The front posts of a pull-out bin frame are 20 x 3 mm steel bars, held only at 22 and 433 mm above the cabinet floor and weak sideways. A knee can push one inward with 50 N about halfway up, where the bucket's side is 4.5 mm away. Design the brace that keeps the posts apart, centred 234 mm above the floor. Post centres are 225 mm apart. Measured forward from the posts' front edges, the bucket's face stands at 10.5 mm and its rim, higher up, at 23 mm; the brace should stay behind the rim. It is visible, gets splashed, and is needed 60,000 times a year.

Unbraced, a post pushed with 50 N over its 410 mm span would bend by up to 7.6 mm and press on the bucket. A brace straight across is impossible, since the bucket stands in the way, so this is a shallow U that passes in front of it.

Its inner face lies 13 mm ahead of the posts, 2.5 mm clear of the bucket, and its outer face at 16 mm, behind the rim. The front of the U lies 24.5 mm ahead of the post's middle, where the push acts: 50 x 24.5 / 30 = 41 MPa, so strength does not govern. I therefore use the posts' own 20 x 3 mm S355 bar and save another stock size.

Two 90° bends at 8 mm centreline radius leave a 6.5 mm straight leg at each end, cropped square and butt welded to the post's edge. It is polished and chromed with the frame.

CAD program (OpenSCAD, mm):

```openscad
// Band. The origin lies midway between the posts, level with their front edges and 234 mm above the cabinet floor; forward is -Y.

$fn = 96;

BAR_W = 20;
BAR_T = 3;
BAR_EDGE = 0.5;
BEND_R = 8;
FRAME_W = 228;
BAND_DEPTH = 16;
SIDE_X = (FRAME_W - BAR_T) / 2;
leg = BAND_DEPTH - BAR_T / 2 - BEND_R;
eps = 0.01;

module section() {
    offset(r = BAR_EDGE)
        offset(delta = -BAR_EDGE)
            square([BAR_T, BAR_W], center = true);
}

module side() {
    translate([SIDE_X, 0, 0])
        rotate([90, 0, 0])
            linear_extrude(height = leg + eps)
                section();

    translate([SIDE_X - BEND_R, -leg, 0])
        rotate([0, 0, -90])
            rotate_extrude(angle = 90)
                translate([BEND_R, 0])
                    section();
}

union() {
    side();
    mirror([1, 0, 0]) side();

    translate([0, -leg - BEND_R, 0])
        rotate([90, 0, 90])
            linear_extrude(height = 2 * (SIDE_X - BEND_R + eps), center = true)
                section();
}
```
